- Holds the upper end of a wheel's suspension spring in a small indoor robot, and stops the wheel's upward travel.
- Datum: centre of the top of a 20 x 40 mm column (40 along y). The column has M6 threads at y ±10.
- A deck, 3 mm thick, lies 10 mm above the column's top; screws come down through it, and a 6.6 mm hole in it at (0,55) clears the end of the buffer's stud.
- Rubber buffer, 20 mm across with an M6 stud 12 mm long, hangs at (0,55).
- Spring seat, 37 mm across, hangs at (7.5,115) on an M5 screw from above.
- Upward loads: spring 98 N at rest, 134 N at full travel; buffer 155 N at the same moment.
- Left and right struts are mirror images.
- 6,000 a year.

The part is an arm that reaches 95 mm from the column's face to the spring. At full travel the moment at that face is 134 x 95 + 155 x 35 = 18 N m. A 40 x 10 mm bar of 6061-T6 sees 27 MPa there, so plain flat bar fills the 10 mm under the deck and needs no ribs or bends.

Bar 40 mm wide covers the 37 mm seat. The length is 155 mm, from the column's rear face to 20 mm past the spring's axis. It is sawn, then drilled in a jig: two 6.6 mm holes for the column, one M6 thread for the buffer and one 5.5 mm hole for the seat's screw.

All holes go straight through and both faces are plain, so the same piece turned over serves the other side. It stays bare.

CAD program (FreeCAD, mm):

```python
"""Spring keeper. Reaches from the column over buffer and spring, under the deck; turned over, it serves the left side too.

Drawn for the right side, z up, with z = 0 in the middle of its thickness. The centre of the column's top lies at (-7.5, -65, -5).
"""

import FreeCAD as App
import Part
from FreeCAD import Vector

DECK_Z = 210
AXLE_FLATS = 14
STRUT_X = 112.5
GUIDE_X = 105
STRUT_CARRIAGE = (34, 61.4, 28)
SLIDER = (40, 10)
COLUMN = (20, 40)
COLUMN_TOP = DECK_Z - 10
COLUMN_PITCH = 20
STRUT_RAIL_Y = -AXLE_FLATS / 2 - SLIDER[1] - STRUT_CARRIAGE[2]
COLUMN_Y = STRUT_RAIL_Y - COLUMN[1] / 2
BUMP_BUFFER_Y = -10
KEEPER_W = 40
SPRING_Y = 50
CLEAR = {3: 3.4, 4: 4.5, 5: 5.5, 6: 6.6, 8: 9}
SIDES = (-1, 1)


def block(xs, ys, zs):
    """A box between two values on each axis."""
    return Part.makeBox(xs[1] - xs[0], ys[1] - ys[0], zs[1] - zs[0], Vector(xs[0], ys[0], zs[0]))


def column_holes(pitch, x=0):
    return [(x, COLUMN_Y + side * pitch / 2) for side in SIDES]


def keeper_holes():
    """(diameter, centres) for the column's screws, the bump buffer's stud and the spring's seat."""
    x = GUIDE_X - STRUT_X
    return [(CLEAR[6], column_holes(COLUMN_PITCH, x)), (6, [(x, BUMP_BUFFER_Y)]), (CLEAR[5], [(0, SPRING_Y)])]


half = (DECK_Z - COLUMN_TOP) / 2
keeper = block((-KEEPER_W / 2, KEEPER_W / 2), (COLUMN_Y - COLUMN[1] / 2, SPRING_Y + KEEPER_W / 2), (-half, half))
for diameter, centres in keeper_holes():
    for x, y in centres:
        keeper = keeper.cut(Part.makeCylinder(diameter / 2, 2 * half, Vector(x, y, -half)))

result = keeper
Part.show(result)
```
